On the robot's equipment shelf, fitters need somewhere to hang coiled leads, up to 10 kg, and a bar to hold on to while they work.

It stands on the shelf, a 15 mm steel plate, in the gap between two cases. The gap is 100 mm wide. The taller case is 375 mm high, and a gloved hand must pass between its top and the bar, so allow 100 mm there. Leave at least 100 mm of straight bar for a coil or a hand.

Someone will pull on it: take 200 N, level, at the top and across the bar. There must be no open ends or sharp edges. Forty a year will do.

A bar on two legs, bent from one tube, has no open ends and needs only two welds to the shelf. I use 25 mm tube with a 2 mm wall in S235, which bends easily and fills a hand. It leaves 37 mm to the case on each side when centred in the gap.

The bar's centre line is 500 mm above the shelf, so its underside clears the taller case by 112 mm. The legs are 210 mm apart, with 110 mm of straight bar between the bends. The bends have a radius of 50 mm, twice the tube's diameter, to keep the wall from folding.

For a pull of 200 N, each leg takes 100 N x 500 mm = 50 N m at its foot. The tube's section modulus is 770 mm³, so the stress is 65 MPa.

The model, in build123d:

```python
"""Hoop. x points up from the shelf's top, at x = 0; the legs stand at y = 0 and y = 210."""

import math
from build123d import *

X = Vector(1, 0, 0)
Z = Vector(0, 0, 1)
HOOP_W = 210
HOOP_H = 500
HOOP_D = 25
HOOP_R = 50


def bent_line(*moves):
    """A centre line in XY from the origin along x: a length, or (angle, radius) for a bend to the left."""
    here, way, edges = Vector(), X, []
    for move in moves:
        if isinstance(move, tuple):
            angle, radius = move
            spoke = Z.cross(way) * math.copysign(radius, -angle)
            middle, end = (here - spoke + spoke.rotate(Axis.Z, a) for a in (angle / 2, angle))
            edges.append(Edge.make_three_point_arc(here, middle, end))
            way = way.rotate(Axis.Z, angle)
        else:
            end = here + way * move
            edges.append(Edge.make_line(here, end))
        here = end
    return Wire(edges)


HOOP = (HOOP_H - HOOP_R, (90, HOOP_R), HOOP_W - 2 * HOOP_R, (90, HOOP_R), HOOP_H - HOOP_R)
d = HOOP_D
wall = 2
moves = HOOP

with BuildPart() as tube:
    with BuildSketch(Plane.YZ):
        Circle(d / 2)
        Circle(d / 2 - wall, mode=Mode.SUBTRACT)
    sweep(path=bent_line(*moves))

result = tube.part
```
